A hose-driven wash brush turns on a 6 mm stainless shaft, and this bearing carries it at both ends: once in a blind seat in the polycarbonate housing, 5.5 mm deep, and once in a 5 mm long polypropylene hub. Each seat is a moulded boss 14 mm across whose hole may take any outline, and a 12 mm steel thrust washer turns with its face 1.5 mm out from the seat's face. The bearing sees 30 N of thrust and 43 N sideways in a hard push, at up to 1,500 rev/min when the brush is lifted, in cold water with shampoo and some grit and without grease; 200,000 are needed a year.

Wet, ungreased and lightly loaded: that suits moulded acetal, which slides well on steel and hardly swells. Over the 6.5 mm length, 43 N on a 6 mm shaft is only 1.1 MPa.

The bore is 6.25 mm, so that grit and moulding scatter don't jam it. The body is 9 mm across and 5 mm long, the full depth of the shallower seat. A 12 mm flange, 1.5 mm thick, fills the space to the washer and takes the thrust at about 0.4 MPa.

A round bush could creep round in its seat and wear the soft boss. One key, 2 mm wide and 1 mm high, stops that and still leaves 1.5 mm of boss outside it. The same shape serves both ends, so one mould makes all 200,000; the seats set whether the fit is loose or tight. It parts under the flange, and a pin forms the bore.

The model, in FreeCAD:

```python
"""Bush."""

from math import atan2, degrees, radians, sqrt, tan

import FreeCAD as App
import Part
from FreeCAD import Vector

DRAFT, FINE_DRAFT = 1, 0.5
PLAY = 0.25
BUSH_D, BUSH_L, BUSH_FLANGE_D, BUSH_FLANGE_T, BUSH_KEY_W, BUSH_KEY_H = 9, 5, 12, 1.5, 2, 1
SHAFT_D = 6

Z_AXIS = Vector(0, 0, 1)


def slope(angle):
    return tan(radians(angle))


def boss(d, foot, end, draft=FINE_DRAFT):
    """A round boss or core pin, d across at its foot, that narrows toward its end."""
    length = abs(end - foot)
    return Part.makeCone(
        d / 2, d / 2 - length * slope(draft), length, Vector(0, 0, foot), Vector(0, 0, end - foot)
    )


def flat(*corners):
    return Part.Face(Part.makePolygon([*corners, corners[0]]))


def bush_seat(play, depth):
    """A bush's outside, with the key that keeps it from turning."""
    r = (BUSH_D + play) / 2
    y = BUSH_KEY_W / 2 + play
    x = sqrt(r**2 - y**2)
    key_x = r + BUSH_KEY_H
    inset = depth * slope(FINE_DRAFT)
    key_angle = degrees(atan2(y, x))

    # Corners at the foot
    root_1, root_2 = Vector(x, y, 0), Vector(x, -y, 0)
    tip_1, tip_2 = Vector(key_x, y, 0), Vector(key_x, -y, 0)

    # Corners at the top, drawn in by the draft
    shrink = 1 - inset / r
    top_round_1 = Vector(x * shrink, y * shrink, depth)
    top_root_1, top_root_2 = Vector(x, y - inset, depth), Vector(x, inset - y, depth)
    top_tip_1 = Vector(key_x - inset, y - inset, depth)
    top_tip_2 = Vector(key_x - inset, inset - y, depth)

    # The sides in order around the seat, with a small cone at each root of the key
    round_edge = Part.makeLine(root_1, top_round_1)
    flank_edge = Part.makeLine(root_2, top_root_2)
    sides = [
        round_edge.revolve(Vector(0, 0, 0), Z_AXIS, 360 - 2 * key_angle),
        flank_edge.revolve(root_2, Z_AXIS, 90 - key_angle),
        flat(root_2, tip_2, top_tip_2, top_root_2),
        flat(tip_2, tip_1, top_tip_1, top_tip_2),
        flat(tip_1, root_1, top_root_1, top_tip_1),
        round_edge.revolve(root_1, Z_AXIS, 90 - key_angle),
    ]

    foot = Part.Face(
        Part.Wire(
            [
                Part.Arc(root_1, Vector(-r, 0, 0), root_2).toShape(),
                Part.makeLine(root_2, tip_2),
                Part.makeLine(tip_2, tip_1),
                Part.makeLine(tip_1, root_1),
            ]
        )
    )
    rim = [
        edge
        for side in sides
        for edge in side.Edges
        if all(abs(vertex.Z - depth) < 1e-6 for vertex in edge.Vertexes)
    ]
    top = Part.Face(Part.Wire(rim))

    skin = Part.makeCompound(sides + [foot, top])
    skin.sewShape()
    return Part.Solid(Part.Shell(skin.Faces))


bush = bush_seat(0, BUSH_L).fuse(boss(BUSH_FLANGE_D, 0, -BUSH_FLANGE_T, DRAFT))
bush = bush.cut(
    Part.makeCylinder((SHAFT_D + PLAY) / 2, BUSH_L + BUSH_FLANGE_T + 2, Vector(0, 0, -BUSH_FLANGE_T - 1))
)

result = bush
Part.show(result)
```
